- Carries the flat, resin-cast winding of an alternator on its fixed shaft and takes the braking torque, 330 N·m.
- Datum: middle plane of the winding disc, + toward the mast (mm).
- Shaft: 52 seat; a 57 collar stops the hub at +16 and a circlip at −15. The 16 × 10 × 22 key is centred at +0.5 and stands 4 proud.
- Winding disc: 13 thick, faces at ±6.5, bore 70.7. It slides on from the − side.
- Six steel bushes, 10 across, 5.5 bore, 16 long, drive the disc on an 88 circle, the first 30° from the leads. They end flush with the disc at −6.5. M5 × 30 screws pass through them and a 5 thick clamp ring.
- Three leads pass inward to a 14 hole in the shaft at −1, opposite the key.
- Turning parts begin at radius 55 and at ±19.5.
- Inside a closed housing that can gather damp; 600 a year.

Braking puts 330 / 0.026 = 12.7 kN on the key. Over 22 × 4 mm that is 144 MPa, so the hub is C45 steel, zinc plated against damp.

It is turned as a 70 mm barrel that passes through the disc, with a 104 mm flange behind it. The flange leaves 3 mm to the turning parts. Bore and flange face come from one chucking, so the disc stands square between the magnets.

Each bush sits 3 mm deep in the flange, and the remaining 13 mm fill the disc. Behind each, 6.5 mm of M5 thread takes the clamp screw, which pulls the bush onto its floor.

The keyway runs right through, so it can be broached. It is 4.3 mm deep, which leaves 0.3 mm above the key. A 14 mm hole in the barrel, opposite the keyway, lines up with the shaft's hole for the leads.

The model, in FreeCAD:

```python
"""Stator hub."""

import math

import FreeCAD as App
import Part
from FreeCAD import Vector

LEAD_IN = 0.5
SEAT_D = 52
LEAD_HOLE_D = 14
LEAD_HOLE_Z = -1
KEY_W = 16
KEYWAY_R = 30.3
COIL_T = 12
SKIN_T = 0.5
BARREL_R = 35
BARREL_Z = -15
FLANGE_R = 52
FLANGE_Z = 16
CLAMP_SCREWS = 6
CLAMP_SCREW_R = 44
BUSH_D = 10
BUSH_L = 16
DISC_T = COIL_T + 2 * SKIN_T
BUSH_Z = BUSH_L - DISC_T / 2
CLAMP_ANGLES = [math.radians((i + 0.5) * 360 / CLAMP_SCREWS) for i in range(CLAMP_SCREWS)]
CLAMP_HOLES = [Vector(CLAMP_SCREW_R * math.cos(a), CLAMP_SCREW_R * math.sin(a), 0) for a in CLAMP_ANGLES]
UP = Vector(0, 0, 1)
DOWN = Vector(0, 0, -1)


def turned(points):
    """Revolves an outline of (radius, z) about the axis."""
    outline = [Vector(r, 0, z) for r, z in points]
    face = Part.Face(Part.makePolygon(outline + outline[:1]))
    return face.revolve(Vector(0, 0, 0), UP, 360)


bore, edge = SEAT_D / 2, LEAD_IN
blank = turned([(bore, BARREL_Z + edge), (bore + edge, BARREL_Z), (BARREL_R - edge, BARREL_Z), (BARREL_R, BARREL_Z + edge),
                (BARREL_R, DISC_T / 2), (FLANGE_R, DISC_T / 2), (FLANGE_R, FLANGE_Z - edge), (FLANGE_R - edge, FLANGE_Z),
                (bore + edge, FLANGE_Z), (bore, FLANGE_Z - edge)])
body = blank
for hole in CLAMP_HOLES:
    body = body.cut(Part.makeCylinder(5 / 2, 2 * FLANGE_Z, hole, UP))  # M5
    body = body.cut(Part.makeCylinder(BUSH_D / 2, BUSH_L, hole + Vector(0, 0, BUSH_Z), DOWN))
body = body.cut(Part.makeBox(KEYWAY_R, KEY_W, 2 * FLANGE_Z, Vector(0, -KEY_W / 2, -FLANGE_Z)))
body = body.cut(Part.makeCylinder(LEAD_HOLE_D / 2, FLANGE_R, Vector(0, 0, LEAD_HOLE_Z), Vector(-1, 0, 0)))

result = body
Part.show(result)
```
